Spindle for a toy aircraft's rotor, 120,000 a year. Heights are from its lower end.

Two ball bearings of 3 mm bore sit at 2.5 to 5.0 and 22.5 to 25.0. They are already in a closed plastic tower when the spindle goes in from above, so nothing can support the upper one's inner ring from behind. A DIN 6799 clip, size 2.3, below the lower bearing and its 0.3 shim takes the lift; leave about half a millimetre of float.

A plastic wheel with a 3.02 bore sits from 25.4 to 33, above a second 0.3 shim that lies on the upper bearing. A plastic sleeve is moulded round the shaft from 33 to 51.6; its mould seals on plain shaft, 1.5 to each side of 33 and 1.5 below 51.6. Neither wheel nor sleeve may slip at 0.08 N m. The propeller's hub ends at 53, followed by a 0.5 washer and an M3 lock nut 4 mm high.

Lift is 2.7 N at 5,000 rpm. Blades do hit furniture.

A 59 mm pin with a thread at one end is close to a bolt, and at this number a year it is cheapest made like one: headed from 23MnB4 wire, with knurls and thread rolled. The clip groove is turned. Then it is hardened, so a struck blade is less likely to bend it, and the journal is ground.

The journal is 2.99 mm. A press fit would have to be forced through the upper bearing's unsupported inner ring, and the balls would take that force. This one slides through.

The groove is 0.65 wide with its upper edge at 1.75, which gives the float under the shim. Above the bearings, from 26 to 51.6, the shaft is 3.1 mm, with one knurl for the wheel, from 26 to 31.5, and one for the sleeve, from 34.5 to 50.1. Between and above them it stays plain, so that the sleeve's mould can seal. Torque is no issue: 16 x 80 / (3.14 x 3³) = 15 MPa at peak torque.

The M3 thread covers the top 6.5 mm, so it starts 1 mm below the washer's upper face and the nut can pull tight.

The part in build123d (millimetres):

```python
"""Rotor shaft. Hardened. From its lower end: clip groove, ground journal, a knurl for the gear and one for the sleeve, then the M3 thread for the hub nut."""

from build123d import *

WALL = 1.4
BEARING = (3, 6, 2.5)
BEARING_Z = (0.5, -19.5)
JOURNAL_PLAY = 0.01  # off the shaft, which slides through both bearings without a press
JOURNAL_D = BEARING[0] - JOURNAL_PLAY
SHIM = (3, 4.2, 0.3)
GEAR_HUB_Z = 3.4
SHAFT_Z, SHAFT_L, KNURL_D, KNURL_Z, END_FLOAT = -22, 59, 3.1, 4, 0.6
THREAD_D = 3
THREAD_PITCH = 0.5
THREAD_L = 6.5
GROOVE_D, GROOVE_W, CLIP_T = 2.3, 0.65, 0.6  # DIN 6799 2.3
PROP_Z = 26
HUB_H = 10
SEAT_TOP = PROP_Z + HUB_H / 2 - WALL
THREAD_BLANK = THREAD_D - 0.65 * THREAD_PITCH
GROOVE_TOP = GEAR_HUB_Z - (BEARING_Z[0] + BEARING[2] - BEARING_Z[1] + 2 * SHIM[2]) - END_FLOAT + GROOVE_W - CLIP_T

r, knurl, groove, shoulder, thread = JOURNAL_D / 2, KNURL_D / 2, GROOVE_TOP - SHAFT_Z, SEAT_TOP - SHAFT_Z, THREAD_D / 2
with BuildPart() as part:
    with BuildSketch(Plane.XZ):
        Polygon((0, 0), (r - 0.25, 0), (r, 0.3), (r, groove - GROOVE_W), (GROOVE_D / 2, groove - GROOVE_W), (GROOVE_D / 2, groove), (r, groove),
                (r, KNURL_Z - SHAFT_Z - 0.3), (knurl, KNURL_Z - SHAFT_Z), (knurl, shoulder), (THREAD_BLANK / 2, shoulder + 0.4), (THREAD_BLANK / 2, SHAFT_L - THREAD_L),
                (thread, SHAFT_L - THREAD_L), (thread, SHAFT_L - 0.3), (thread - 0.3, SHAFT_L), (0, SHAFT_L), align=None)
    revolve(axis=Axis.Z)

result = part.part
```
